At the outer end of a lifting arm, a beam and a parallel rod each hinge on a head between two cheeks. One of these pins serves each hinge.

Measured from the middle of the pin:
- Boss of the beam or rod: 25 mm H7 bore, 85.6 mm long, with one M6 set screw pointing at the middle
- Ball bearings 6205 (bore 25 mm, 15 mm wide) in the cheeks, from 44 to 59 mm on each side
- Covers outside them leave 60 mm free on each side
- The pin turns with the boss and with the bearings' inner rings
- Load: up to 5.5 kN across the pin, swinging through 63°
- It must come out again after years of use

Two hinges an arm make 120 pins a year.

The pin must sit firmly in three bores and still be removable. It is turned from C45 bar and oiled.

Its diameter is 25.01 mm in all three bores. That is a light press in the bearings' inner rings and a tap fit in the boss, so nothing creeps as the load swings. At 117 mm it ends 0.5 mm inside the cheeks' outer faces, clear of the covers. A 1 mm chamfer at each end helps it in.

In the middle is a groove, 6.4 mm wide and 22 mm in diameter. The M6 set screw seats in it and stops the pin from wandering. Any burr the screw raises stays below the surface, so the pin can be driven out without scoring the boss.

The groove is the weakest section. Even if the load were spread evenly along the boss, 2.75 kN × 30 mm on 1,045 mm³ would make 79 MPa.

CAD program (build123d, mm):

```python
"""Head pin."""

from functools import cache
from build123d import *

PIN_TIGHT = 0.01
CHEEK_T = 15
B6205 = (25, 52, 15)
PIVOT_JOURNAL = B6205[0] + PIN_TIGHT
PIN_NECK = 22
PIN_NECK_L = 6.4
CAN_D = 88
SIDES = (-1, 1)


def chamfered(profile):
    """The points (radius, z) of a turned profile, given as corners (diameter, z) or (diameter, z, chamfer)."""
    spots, points = [Vector(p[0] / 2, p[1]) for p in profile], []
    for k, corner in enumerate(profile):
        if len(corner) == 3:
            points += [spots[k] + (spots[(k + step) % len(spots)] - spots[k]).normalized() * corner[2] for step in SIDES]
        else:
            points.append(spots[k])
    return [(p.X, p.Y) for p in points]


def half_section(profile):
    return Face(Wire.make_polygon([(r, 0, z) for r, z in chamfered(profile)]))


def turned(profile):
    with BuildPart() as piece:
        revolve(half_section(profile), Axis.Z)
    return piece.part


def necked_pin(span):
    half = [(PIN_NECK, PIN_NECK_L / 2), (PIVOT_JOURNAL, PIN_NECK_L / 2), (PIVOT_JOURNAL, span / 2 - 0.5, 1), (0, span / 2 - 0.5)]
    return [(p[0], -p[1], *p[2:]) for p in half[::-1]] + half


HEAD_SPAN = CAN_D + 2 * CHEEK_T
HEAD_PIN = necked_pin(HEAD_SPAN)


@cache
def make_head_pin():
    return turned(HEAD_PIN)


result = make_head_pin()
```
